Floor of a walking toy robot's torso. It carries the clockwork and lets two swinging legs through. Datum: centre of its top face; x to the left, y to the back, z up.

- Clockwork: two upright plates, 0.6 mm thick, inner faces at x = ±6. Each has two tabs pointing down, 3 mm wide, at y = ±11.
- Torso wall: 0.25 mm sheet, 46 × 34 mm outside, its front face at y = −17. Two tabs, 2.5 mm wide, point down from the front wall at x = ±6.
- Legs: each fills x = 14 to 22 (and −14 to −22) and is 21.5 mm deep. It swings 7.2° each way about an axis at y = −3.5, z = 5.
- Load: winding puts up to 0.2 N m on the clockwork, about x.
- Indoors, handled by children; the front edge is in view.
- 2,000 a year.

The floor has to be stiff under the clockwork, yet most of its sides are lost to the legs. I blank it from 0.4 mm steel sheet. Against the wall's 0.25 mm that is (0.4/0.25)³ = 4 times as stiff.

The leg gaps are notches, open to the sides and 25 mm deep. At full swing a leg reaches about 11.5 mm from the middle at floor level, so 1 mm stays free. A web 27.1 mm wide is left between the notches for the motor.

Four slots, 3.3 × 0.9 mm, take the motor plates' tabs, which fold over underneath. Two more at the front take the wall's tabs and run on through the bend.

The front edge turns up into a lip 27.5 mm wide and 3 mm high. It stands 0.2 mm in front of the wall, covers the middle of its lower edge and stiffens the floor. The piece is tumbled, tinned and lacquered black.

CAD program (CadQuery, mm):

```python
"""Torso floor."""

import math

import cadquery as cq

TIN = 0.25  # tinplate: steel DC01, tinned
BEND = 0.2
FOLD = TIN + BEND
TAB_W = 2.5
SLOT_PLAY = 0.15
LIP_CORNER = 1
PLAY = 0.1
PUNCH_R = 0.5
TORSO_W = 46
TORSO_D = 34
TORSO_CORNER = 1
FLOOR_T = 0.4  # it carries the motor
FLOOR_TAB_X, FLOOR_LIP_W, FLOOR_LIP_H = 6, 27.5, 3
LEG_GAP_D = 25
LEG_X, LEG_W = 18, 8
FRAME_X = 6
PLATE_T = 0.6
PLATE_TAB_W = 3
PLATE_TAB_Y = 11


def slots(x, y, dx, dy, width, depth):
    """Slots through the floor, dx and dy apart around a centre."""
    return (
        cq.Workplane("XY", origin=(x, y, 0))
        .rarray(dx, dy or 1, 2, 2 if dy else 1)
        .rect(width, depth)
        .extrude(FOLD + PLAY, both=True)
    )


floor = cq.Workplane("XY").rect(TORSO_W, TORSO_D).extrude(-FLOOR_T).edges("|Z").fillet(TORSO_CORNER)
leg_gaps = (
    cq.Workplane("XY")
    .rarray(2 * (LEG_X - LEG_W / 2 - FOLD) + 2 * LEG_W, 1, 2, 1)
    .rect(2 * LEG_W, LEG_GAP_D)
    .extrude(-FLOOR_T)
    .edges("|Z")
    .fillet(PUNCH_R)
)

# the front lip: a bend and the flange behind it, drawn from the side
front = -TORSO_D / 2
outer = BEND + FLOOR_T
c = math.sqrt(0.5)
lip = (
    cq.Workplane("YZ")
    .moveTo(front, -FLOOR_T)
    .lineTo(front, 0)
    .threePointArc((front - BEND * c, BEND - BEND * c), (front - BEND, BEND))
    .lineTo(front - BEND, FLOOR_LIP_H)
    .lineTo(front - outer, FLOOR_LIP_H)
    .lineTo(front - outer, BEND)
    .threePointArc((front - outer * c, BEND - outer * c), (front, -FLOOR_T))
    .close()
    .extrude(FLOOR_LIP_W / 2, both=True)
    .edges("|Y and >Z")
    .fillet(LIP_CORNER)
)

# these run right through the bend
tab_slots = slots(0, front + (FOLD - 1) / 2, 2 * FLOOR_TAB_X, 0, TAB_W + 2 * SLOT_PLAY, FOLD + 1)
plate_slots = slots(
    0,
    0,
    2 * FRAME_X + PLATE_T + PLAY - BEND,
    2 * PLATE_TAB_Y,
    BEND + PLATE_T + PLAY,
    PLATE_TAB_W + 2 * SLOT_PLAY,
)

result = floor.cut(leg_gaps).union(lip).cut(tab_slots).cut(plate_slots)
```
